When a centrifuge's lid is released, a sprung plunger pushes it up, then stands in for the lid's barb and keeps the catch back. Heights are from the catch's sliding surface, on the plunger's axis.

- Well: 10.6 mm across from -1.2 mm down, narrowing by 0.5 degrees a side. Its mouth flares above that.
- Barb: 10 mm across. With the lid shut its flat end is at -4.3 mm; a dimple in it is 6 mm wide and 2.3 mm deep.
- Stroke: 8 mm up from there. The catch's nose, from 0 to 0.8 mm high, must then be held 5 mm from the axis against 2 N.
- Spring: 8.4 mm outside, 8.5 N, its top at -16.3 mm with the lid shut.
- Tail: a bought 4 mm shoulder screw with 7 mm of M3 thread, its shoulder level with the spring's top.
- The tail runs in a standpipe, 6.7 mm outside. Liquid running down the plunger mustn't get into it.
- Water, detergent, ethanol.
- Yearly need: 1,500.

The part is round about one axis and gets wet, so it is turned from free-cutting 303 stainless bar.

The body is 10 mm across, like the barb, so the catch stays equally far back when one replaces the other. It is 13 mm long. Raised by 8 mm, its full diameter reaches 2 mm above the sliding surface and covers the catch's 0.8 mm nose. About 8 mm stay in the well below its flare to resist the catch's side push.

The spring sits in a recess 8.7 mm wide and 1 mm deep. The rim left round it is a drip edge: liquid falls from it outside the standpipe and doesn't creep in to the tail.

The M3 thread is 8 mm deep for the tail's 7 mm. On top stands a rounded tip, 3.5 mm wide and 2 mm high. It stays 0.3 mm clear of the dimple's bottom, so the flat faces carry the push. The top edge is bevelled.

The model, in FreeCAD:

```python
"""Ejector. As wide as the barb, so that it holds the catch back while the lid is open; the origin is on its spring's seat."""

import FreeCAD as App
import Part
from FreeCAD import Vector

BARB_D = 10
EJECTOR_H, EJECTOR_LEAD, TIP_D, TIP_H, TIP_R, SEAT_D, SEAT_DEEP = 13, (0.7, 1.7), 3.5, 2, 1.5, 8.7, 1  # the seat's rim is a drip edge
TAIL_THREAD = 7

head, top = BARB_D / 2, EJECTOR_H - SEAT_DEEP
shank = Part.makeCylinder(head, top - EJECTOR_LEAD[1] + SEAT_DEEP, Vector(0, 0, -SEAT_DEEP))
lead = Part.makeCone(head, head - EJECTOR_LEAD[0], EJECTOR_LEAD[1], Vector(0, 0, top - EJECTOR_LEAD[1]))
tip = Part.makeCylinder(TIP_D / 2, TIP_H, Vector(0, 0, top))
tip = tip.makeFillet(TIP_R, [e for e in tip.Edges if abs(e.CenterOfMass.z - top - TIP_H) < 1e-6])

ejector = shank.multiFuse([lead, tip]).removeSplitter()
ejector = ejector.cut(Part.makeCylinder(SEAT_D / 2, SEAT_DEEP, Vector(0, 0, -SEAT_DEEP)))
ejector = ejector.cut(Part.makeCylinder(3 / 2, TAIL_THREAD + 1))  # M3
ejector = ejector.cut(Part.makeCylinder(2.5 / 2, TAIL_THREAD + 2.5))

result = ejector.removeSplitter()
Part.show(result)
```
